A toy mouse can lift its nose when it starts, so we want weight in the muzzle: 3.5 g or more per toy, made up of two equal pieces laid on each other, 400,000 pieces a year.

They lie square to the head's axis, which is the datum. In front are four posts, 3.6 mm thick and cored for 1.7 mm tapping screws, 6.7 mm from the axis at 30, 150, 210 and 330 degrees from horizontal. Behind, 3.1 mm from the posts' ends, is a battery cell, 7.2 mm wide and centred on the axis, with foam on its sides and a foam pad on its end that needs 0.7 mm when squeezed. The head's inside has a radius of 9.17 mm at the posts. Two horizontal tongues, 1.6 mm thick, pass through on both sides, from 4.6 mm off the axis outward. The pieces also clamp a rubbery nose, which reaches 0.1 mm behind the posts' ends, against a shoulder in front of it. They must not rust.

Behind the posts 2.4 mm are free, so each piece is 1.2 mm thick. As a disc of 18 mm it nearly fills the head. In steel it weighs 2.2 g after its cutouts, 4.3 g for the pair.

One disc of 2.4 mm would weigh the same, but its screw holes lie only 1.35 mm from the edge. That is a fair margin for punching 1.2 mm strip and a poor one for double the thickness.

Two slots of 1.9 mm, open at the rim, let the tongues through with a little room. Two holes of 1.9 mm face the posts at 30 and 210 degrees. Screws there pull the stack onto all four posts, and clamp the nose. Their heads, 3.2 mm wide and 1.4 mm high, reach back past the cell's end, but pass 0.6 mm beside it, with the foam between. The holes lie diagonally across the middle, so two screws are enough.

The disc is flat, with no bends, so it is pierced, slotted and blanked from mild steel strip, then tumbled to dull its edges beside the cell, and zinc plated.

The part in CadQuery (millimetres):

```python
"""Ballast."""

from math import cos, radians, sin
import cadquery as cq

TONGUE_IN = 4.8
SCREW_CLEAR_R = 0.95
BALLAST_R = 9
BALLAST_T = 1.2
BALLAST_SLOT = 1.9
POST_AT = 6.7
POST_ANGLES = (30, 150, 210, 330)
BALLAST_SLOT_FROM = TONGUE_IN - 0.3


def polar(r, angle):
    return r * cos(radians(angle)), r * sin(radians(angle))


POSTS = [polar(POST_AT, angle) for angle in POST_ANGLES]  # X and Y of the posts' middles; the first and third take screws


def make_ballast():
    """Drawn about the head's axis: X level to the left, Y up, Z forward from the disc's rear face. Two slots pass the head's tongues."""
    return (
        cq.Workplane("XY")
        .circle(BALLAST_R)
        .extrude(BALLAST_T)
        .faces(">Z")
        .workplane()
        .pushPoints([(BALLAST_R, 0), (-BALLAST_R, 0)])
        .slot2D(2 * (BALLAST_R - BALLAST_SLOT_FROM) + BALLAST_SLOT, BALLAST_SLOT)
        .cutThruAll()
        .pushPoints(POSTS[::2])
        .hole(2 * SCREW_CLEAR_R)
    )


result = make_ballast()
```
